Inside a fibre splicer, a fixed cover closes the gap round the moving mechanism and clamps the housing's top frame to the metal base.

Datum: splice point in plan, frame's top face z = 0; in mm.

- Frame openings to cover: 114 x 39.6 and 72 x 51, both centred.
- M3 threads in the base at x ±47, y ±23, below the frame.
- Through it rise: two stages, x 29 to 54 on each side, 17 wide, moving ±1.5 in x; two insulating towers, 27 x 8.4, at y ±19, with caps on top, 26.7 x 8.8 with 0.2 play each way, which are on before the cover is lowered over them; optics and grooves within x ±16, y ±14.1.
- Holder undersides pass at z 3.5.
- Flush in its top: a 5 x 2 magnet at (55, 22) and a 4 x 2 round sensor at (-55, 22).
- Lamp leads pass at (-40.5, -25).
- Room: x ±61, y -27 to +28.
- A 5 kV arc burns 8.5 above the frame.
- 8,000 a year.

With an arc so close, a metal cover would offer it a path, so I take flame-retardant PBT with 30 % glass. It is injection moulded as a flat plate, with every opening straight through.

The plate is 119 x 52 mm. That overlaps the long frame opening by 2.5 mm at each end and the wide one by 0.5 mm at each side, and stays inside the room given. At 2 mm thick it holds the magnet and sensor flush in plain through holes of 5.1 and 4.1 mm, and leaves 1.5 mm under the holders.

The stage openings are 29 x 18 mm: 0.5 mm remains at each end of travel and along each side. The towers don't move, so they get only 0.2 mm on each side in x. Their opening runs into a 34 x 32 mm one for the optics, which avoids thin bars between them.

In y the caps set the opening's length, as the plate is lowered over them. With 0.2 mm at the towers it would be 46.8 mm long, and so is the span over the caps: the plate would have no room to pass them, and would catch if a cap sat outward. So the opening is 47.6 mm long, which leaves 0.4 mm at each cap, or 0.2 mm with its play taken up, and a 2.2 mm strip to the plate's edge.

Four 3.4 mm holes take the screws that clamp the frame. The 6 mm hole for the lamp leads breaks out through the front edge as a notch.

The part in OpenSCAD (millimetres):

```openscad
// Deck. The origin is the splice point, 8.5 above the frame's top face, so the underside is at z = -8.5.
//
// TOP and FIBRE_Z are heights in the housing; the y of LAMP_WAY and COVER_MAGNET counts from the housing's middle, as FIBRE_Y does.

$fn = 96;

TOP = 95;
LAMP_WAY = [-40.5, 8];  // for the lamps' leads
COVER_MAGNET = [55, 55];  // the magnet's place; the sensor lies opposite, at -x
COVER_SEAT = 5.1;  // the magnet's hole
FIBRE_Y = 33;
FIBRE_Z = 103.5;
POSTS = [47, 23];
STAGE_X = [29, 54];
FEED = 1.5;
CAP_Y = 19;
TOWER = [27, 8.4];
MAGNET_SEAT = 4.1;
THICKNESS = 2;

z = TOP - FIBRE_Z;

stage_x = (STAGE_X[0] + STAGE_X[1]) / 2;
stage_width = STAGE_X[1] - STAGE_X[0] + 2 * FEED + 1;
magnet_y = COVER_MAGNET[1] - FIBRE_Y;

// A rectangle with rounded corners.
module block(width, height, r, x = 0) {
    translate([x, 0])
        offset(r = r)
            square([width - 2 * r, height - 2 * r], center = true);
}

module holes() {
    for (x = [-POSTS[0], POSTS[0]], y = [-POSTS[1], POSTS[1]])
        translate([x, y]) circle(d = 3.4);
    translate([LAMP_WAY[0], LAMP_WAY[1] - FIBRE_Y]) circle(d = 6);
    translate([COVER_MAGNET[0], magnet_y]) circle(d = COVER_SEAT);
    translate([-COVER_MAGNET[0], magnet_y]) circle(d = MAGNET_SEAT);
}

module deck() {
    translate([0, 0, z])
        linear_extrude(THICKNESS)
            difference() {
                block(119, 52, 3);
                block(34, 32, 2);
                block(TOWER[0] + 0.4, 2 * CAP_Y + TOWER[1] + 1.2, 2);  // passes the caps, which reach 0.2 beyond the towers, with 0.4 at each end
                block(stage_width, 18, 1, stage_x);
                block(stage_width, 18, 1, -stage_x);
                holes();
            }
}

deck();
```
